When a tap's spray head is pulled out, its hose rises through the shank under the sink, and something on the hose has to end that travel before the iron weight strikes the hose fittings. Measured down from the shank's lower end (33 mm outside, 29 mm bore, shared with three 8 mm pipes, which leave the hose a way 13 mm wide), the fittings stand beside the hose's path as far as 96 mm, with square shoulders. The weight hangs with its mid-height at 548 mm, is 30 mm high, and has an eye 16 mm wide there that opens at 7.5 degrees a side; the head needs at least 350 mm of pull. The hose is 10.5 mm across with an 11.5 mm end to thread through; 50,000 a year, for a damp cupboard.

A loose tube round the hose, standing in the weight's eye, does this with no fastening. HDPE pipe doesn't rust and is kind to the braid. It is stock, 18 mm outside with a 2 mm wall, sawn to length; the 14 mm bore passes the hose's end.

The length is 143 mm. About 10 mm sinks into the eye, so when the tube meets the shank the weight's top face is still 133 mm below it, about 36 mm clear of the fittings. The head has then come out 400 mm. A longer tube would take that much off the pull.

A square end would catch on the fittings' shoulders on the way up, so a cone from 18 to 15 mm is turned over the last 3 mm. At 15 mm the end is still too wide for the 13 mm that the pipes leave in the shank, so it stops at the rim. Both ends have it, and the tube can't be fitted the wrong way round. It tilts a little as it rides past.

The model, in CadQuery:

```python
"""Hose stop. Z runs up the tube from its lower end, which stands in the weight's eye."""

import cadquery as cq

STOP_D = 18
STOP_WALL = 2
STOP_L = 143
STOP_NOSE, STOP_NOSE_L = 15, 3  # a cone at each end; the upper one rides over the fittings' shoulders

bore = STOP_D - 2 * STOP_WALL
outline = [
    (bore / 2, 0),
    (STOP_NOSE / 2, 0),
    (STOP_D / 2, STOP_NOSE_L),
    (STOP_D / 2, STOP_L - STOP_NOSE_L),
    (STOP_NOSE / 2, STOP_L),
    (bore / 2, STOP_L),
]
stop = cq.Workplane("XZ").polyline(outline).close().revolve(360, (0, 0, 0), (0, 1, 0))

result = stop
```
